A pipe crawler has four driven wheels, 120 a year, and this piece joins each 150 mm rubber tyre to its axle, in gritty water, with up to 9 N m when a wheel wedges and 150 N when it carries the whole crawler. Taking the flat end of the axle's seal sleeve, 23 mm across, as datum, the axle is 11.98 mm thick, ends 15.5 mm outboard with an M5 thread for a button-head screw, its head 2.75 mm high, and a 15 by 2 mm washer, and has a 4 by 4 by 14 mm key; inboard, a fixed seal carrier 27.5 mm across comes to within 4.9 mm, and beam screw heads begin at 24 mm. The tyre is bonded on: its bore is 100.1 mm from 13 mm inboard to 19 mm outboard, then widens to 104.6 mm for the next 4 mm inboard, and its outer wall is at 21 mm.

Rim and bore must run true to each other, so the hub is turned from 6061 with both cut in one chucking, and the keyway is broached.

The bore is 16 mm long, 0.5 mm more than the axle's end, so the washer clamps the hub against the sleeve. At 9 N m the key carries 1,500 N on about 10 by 1.5 mm of its side. That is 100 MPa, which 6061-T6 bears.

Inboard, a 29 mm pocket, 15 mm deep, laps 10 mm over the seal carrier. The gap of about 0.7 mm keeps coarse grit from the seals. The hub ends there, 9 mm clear of the screw heads.

The rim is 100 mm across, with a 104 mm lip that stops the tyre from working inwards, towards the beam. The outer face is dished, so the screw's head stays just inside the tyre's wall. I leave the body solid: its 0.65 kg adds grip.

The part in OpenSCAD (millimetres):

```openscad
// Wheel hub. It turns about z, which runs outboard; the end of the seal sleeve is at z = 20.

$fn = 192;

LEAD_IN = 0.5;
KEY = [4, 1.8];  // DIN 6885 for a 12 mm shaft: width, depth in the hub
RIM_D = 100;
HUB_L = 36;
HUB_SEAT = 20;
HUB_ROOM = 29;
TYRE_Z = 3;  // the tyre's inner wall

RIM_LIP = [RIM_D / 2 + 2, TYRE_Z + 2, TYRE_Z + 4];  // radius, from, to
HUB_PROFILE = [
    [6, HUB_SEAT + 0.3],
    [6.3, HUB_SEAT],
    [HUB_ROOM / 2, HUB_SEAT],
    [HUB_ROOM / 2, RIM_LIP[1] + LEAD_IN],
    [HUB_ROOM / 2 + LEAD_IN, RIM_LIP[1]],
    [RIM_LIP[0] - 0.5, RIM_LIP[1]],
    [RIM_LIP[0], RIM_LIP[1] + 0.5],
    [RIM_LIP[0], RIM_LIP[2]],
    [RIM_D / 2, RIM_LIP[2]],
    [RIM_D / 2, 39],
    [RIM_D / 2 - 1, 40],
    [45, 40],
    [41, HUB_L],
    [6.3, HUB_L],
    [6, HUB_L - 0.3]
];

module hub_keyway(d) {
    translate([0, -KEY[0] / 2, -2 * HUB_L])
        cube([d / 2 + KEY[1], KEY[0], 4 * HUB_L]);
}

module hub() {
    difference() {
        rotate_extrude() polygon(HUB_PROFILE);
        hub_keyway(12);
    }
}

hub();
```
